On the deck of a rail robot, a coil spring pushes a swinging arm outward. This part is the spring's fixed abutment.

- Datums: the deck's top face, and the arm's flat inner face in its middle position.
- Spring: 9.6 mm outside, 35 mm free, 26 mm fitted, 40 N. Its axis is level, 7.85 mm above the deck and square to the arm's face.
- The spring's other end sits 5 mm deep in the arm, so its seat here must lie 21 mm from the arm's face.
- The arm moves 1.5 mm either way.
- The spring must not buckle or jump out.
- The deck is 9.5 mm aluminium and the roof of a sealed room. It may be tapped M4, 7.2 mm deep, but not drilled through.
- Make 120 a year, for damp air.

The load is small, 40 N at 7.85 mm above the deck, so the part is a plain 6061 block, milled: 14 mm thick, 30 mm wide and 19 mm high.

The spring sits in a 10 mm pocket, 10 mm deep. With the 5 mm in the arm, 15 of its 26 mm are guided, so it can neither buckle nor jump out. The pocket leaves 4 mm of metal behind the spring. The block's face stands 11 mm from the arm, far more than the 1.5 mm that the arm moves.

Two M4 screws pass straight down, 10 mm to each side of the spring, which leaves 2.75 mm between hole and pocket. Screws 25 mm long reach 6 mm into the deck and stay within its blind threads.

CAD program (build123d, mm):

```python
"""Spring lug. z = 0 is the deck's top, and x = 0 the block's middle; the arm's face stands at x = 18."""

from build123d import *

CLEAR = {2: 2.4, 3: 3.4, 4: 4.5, 5: 5.5, 6: 6.6, 8: 9, 10: 11, 12: 13.5}
SWING_T = 12.7
SWING_LIFT = 1.5
SWING_MID = SWING_LIFT + SWING_T / 2
SIDE_POCKET = (10, 5, 10)
SPRING_LUG, SPRING_LUG_SCREWS = (14, 30, 19), [(0, -10), (0, 10)]
LOW = (Align.CENTER, Align.CENTER, Align.MIN)
UP = (0, 0, 1)
RIGHT = (1, 0, 0)
BACK = (0, 1, 0)


def at(x, y, z, way=UP, x_way=None):
    """A place whose z axis points along way."""
    return Location(Plane((x, y, z), x_dir=x_way or (BACK if way[0] else RIGHT), z_dir=way))


with BuildPart() as lug:
    Box(*SPRING_LUG, align=LOW)
    with Locations(SPRING_LUG_SCREWS):
        Hole(CLEAR[4] / 2)
    with Locations(at(SPRING_LUG[0] / 2, 0, SWING_MID, RIGHT)):
        Hole(SIDE_POCKET[0] / 2, SIDE_POCKET[2])

result = lug.part
```
